This piece joins a 400 W servo motor to the back of a strain wave reducer in a robot's shoulder. z=0 is the reducer's back face, with z toward the motor, in mm.

- Reducer: recess Ø56, 2 deep; four M4 threads, 8 deep, on Ø78 at 0°, 90° and so on.
- Motor: 60 square, pilot Ø50 × 2.5, four M4 clearance holes on Ø70 at 45°, screwed from the motor's side. Mass 1.65 kg.
- The reducer's input ends 1.5 behind its back face. It must meet the shoulder of the motor shaft, which stands 6.5 ahead of the motor's face.

The reducer's grease reaches this space and must not leak at either face. Motor torque peaks near 4 N m, and the case may reach 100 °C. The joined unit is pushed through a Ø90 bore. We need 300 a year.

The shaft fixes the thickness: 6.5 + 1.5 = 8 mm between the two faces. The flange is turned from 6061-T6 so that both pilots share an axis. A Ø56 spigot, 1.5 mm high, enters the reducer, and a Ø50 bore takes the motor. The spigot is lower than the recess is deep, which leaves 2 − 1.5 = 0.5 mm under it. A 2 mm spigot would have no gap: one that is 0.1 mm too high lands on the recess's floor, holds the faces 0.1 mm apart and cuts the O-ring's squeeze there from 0.35 to 0.25 mm.

The outside is Ø88, which leaves 1 mm all round in the Ø90 bore. The reducer's screws sit opposite the motor's flats. Their 7 mm heads clear the 60 mm frame by 39 − 3.5 − 30 = 5.5 mm, so the flange goes on first and the motor after it. The motor's screws find threads in the flange itself.

Each face has an O-ring groove inside its bolt circle. The cord is 1.5 mm and the groove 1.15 mm deep, a squeeze of 23%. The grooves are turned and the holes drilled.

CAD program (build123d, mm):

```python
"""Motor flange."""

import math
from collections import namedtuple
from build123d import *

DRAFT = 1.2
LEAD_IN = 0.5  # chamfer at the mouth of each fit
PLAY = 0.02
Shaft = namedtuple("Shaft", "d shoulder_d shoulder seat key key_high end_m washer")
SHAFT_14 = Shaft(14, 17, 6.5, 12.2, 5, 2.3, 5, (20, 1.2))
Motor = namedtuple("Motor", "frame flange corner pilot pcd screws length brake encoder end_r rotor_d stack shaft plugs")  # plugs: across, behind the flange, and on which side
MOTOR_400 = Motor(60, 7, 16, 50, 70, 4, 102, 28, 18, 10, 34, 36, SHAFT_14, ((-7, 86, 1), (7, 86, 1)))
ADAPTER_D, ADAPTER_T, ADAPTER_PCD, ADAPTER_PILOT = 88, 8, 78, 56
ADAPTER_SPIGOT = 1.5  # height; the reducer's recess is 2 deep, so that the faces meet first
RING_BORES, RING_CORD, RING_GROOVE = (58, 54), 1.5, (2, 1.15)  # O-rings to reducer and motor; width and depth of their grooves
Z = Vector(0, 0, 1)
PITCH = {3: 0.5, 4: 0.7, 5: 0.8, 6: 1, 8: 1.25, 12: 1, 16: 1.5, 22: 1.5, 27: 1.5}  # from M12 up, the fine threads of panel sockets
CLEAR = {3: 3.4, 4: 4.5, 5: 5.5, 6: 6.6, 10: 11}
Holes = namedtuple("Holes", "note kind points way d depth")


def slope(length, angle=DRAFT):
    return length * math.tan(math.radians(angle))


def seat(at, way, toward=None):
    """A place with its z along way and its x along toward."""
    return Plane(at, x_dir=toward, z_dir=way).location


def ring(n, pcd, start=0):
    return [polar(pcd / 2, start + 360 * k / n) for k in range(n)]


def polar(r, angle):
    return r * math.cos(math.radians(angle)), r * math.sin(math.radians(angle))


def on_z(z, points):
    return [Vector(x, y, z) for x, y in points]


def polygon(points):
    return Face(Wire.make_polygon(points))


def wrap(circles, inset=0):
    """The outline that runs anticlockwise round circles (x, y, r) on their tangents; a negative r is a hollow."""
    circles = [(Vector(x, y), r - inset) for x, y, r in circles]
    normals, edges = [], []
    for (a, ra), (b, rb) in zip(circles, circles[1:] + circles[:1]):
        heading = math.atan2((b - a).Y, (b - a).X) + math.asin((ra - rb) / (b - a).length)
        normals.append(Vector(math.sin(heading), -math.cos(heading)))
    for k, (centre, r) in enumerate(circles):
        before, after, (following, r_next) = normals[k - 1], normals[k], circles[(k + 1) % len(circles)]
        edges.append(Edge.make_tangent_arc(centre + before * r, Z.cross(before), centre + after * r))
        edges.append(Edge.make_line(centre + after * r, following + after * r_next))
    return Face(Wire(edges))


def push(face, way, amount, taper=0, mode=Mode.ADD):
    """Extrudes a placed face along way."""
    return extrude(face if face.normal_at().dot(way) > 0 else -face, amount, taper=taper, mode=mode)


def spun(profile, at=(0, 0, 0), way=Z):
    """The solid that a profile of (diameter, height) sweeps about an axis through at."""
    return Solid.revolve(seat(at, way) * (Plane.XZ * polygon([(d / 2, z) for d, z in profile])), 360, Axis(at, way))


def turned(profile, at=(0, 0, 0), way=Z, mode=Mode.ADD):
    return add(spun(profile, at, way), mode=mode)


def tube_profile(bore, outside, length):
    return [(bore, 0), (outside, 0), (outside, length), (bore, length)]


def eased(profile, *marked, size=LEAD_IN):
    """A profile of (diameter, height) with a chamfer at each marked corner."""
    out = []
    for k, (d, z) in enumerate(profile):
        if k not in marked:
            out.append((d, z))
            continue
        for d_next, z_next in (profile[k - 1], profile[(k + 1) % len(profile)]):
            share = size / math.hypot((d_next - d) / 2, z_next - z)
            out.append((d + (d_next - d) * share, z + (z_next - z) * share))
    return out


def machine(features):
    """Cuts sets of holes into the part that is being built."""
    for h in features:
        if h.kind == "mark":
            start, end = h.points
            push(seat(start, h.way, end - start) * wrap([(0, 0, h.d / 2), ((end - start).length, 0, h.d / 2)]), -h.way, h.depth, mode=Mode.SUBTRACT)
            continue
        wall = [(h.d, 0), (h.d, -h.depth), (0, -h.depth)]
        if h.kind == "tap":
            core, end = h.d - PITCH[h.d], h.depth + 2.5 * PITCH[h.d]
            wall = [*wall[:2], (core, -h.depth), (core, -end), (0, -end - slope(core / 2, 20))]
        elif h.kind in ("bore", "ream"):
            wall = [(h.d + 2 * LEAD_IN, 0), (h.d, -LEAD_IN), *wall[1:]]
        elif h.kind == "spot":
            wall = [(h.d, h.depth), (h.d, 0), (0, 0)]
        add([spun([(0, wall[0][1]), *wall], p, h.way) for p in h.points], mode=Mode.SUBTRACT)


def motor_holes(motor):
    return ring(motor.screws, motor.pcd, 45)


def lathe_piece(profile, holes=()):
    with BuildPart() as piece:
        with BuildSketch(Plane.XZ):
            add(polygon([(d / 2, z) for d, z in profile]))
        revolve(axis=Axis.Z)
        machine(holes)
    return piece.part


MOTOR_FLANGE = eased([(MOTOR_400.pilot, -ADAPTER_SPIGOT), (ADAPTER_PILOT - PLAY, -ADAPTER_SPIGOT), (ADAPTER_PILOT - PLAY, 0), (ADAPTER_D, 0), (ADAPTER_D, ADAPTER_T), (MOTOR_400.pilot, ADAPTER_T)], 1, 4, 5)
MOTOR_FLANGE_HOLES = [
    Holes("reducer", "drill", on_z(0, ring(4, ADAPTER_PCD)), -Z, CLEAR[4], ADAPTER_T),
    Holes("motor", "thread", on_z(0, motor_holes(MOTOR_400)), -Z, 4, ADAPTER_T),
]

width, depth = RING_GROOVE
with BuildPart() as flange:
    add(lathe_piece(MOTOR_FLANGE, MOTOR_FLANGE_HOLES))
    for bore, z in zip(RING_BORES, (0, ADAPTER_T - depth)):
        turned(tube_profile(bore + RING_CORD - width, bore + RING_CORD + width, depth), Z * z, mode=Mode.SUBTRACT)

result = flange.part
```
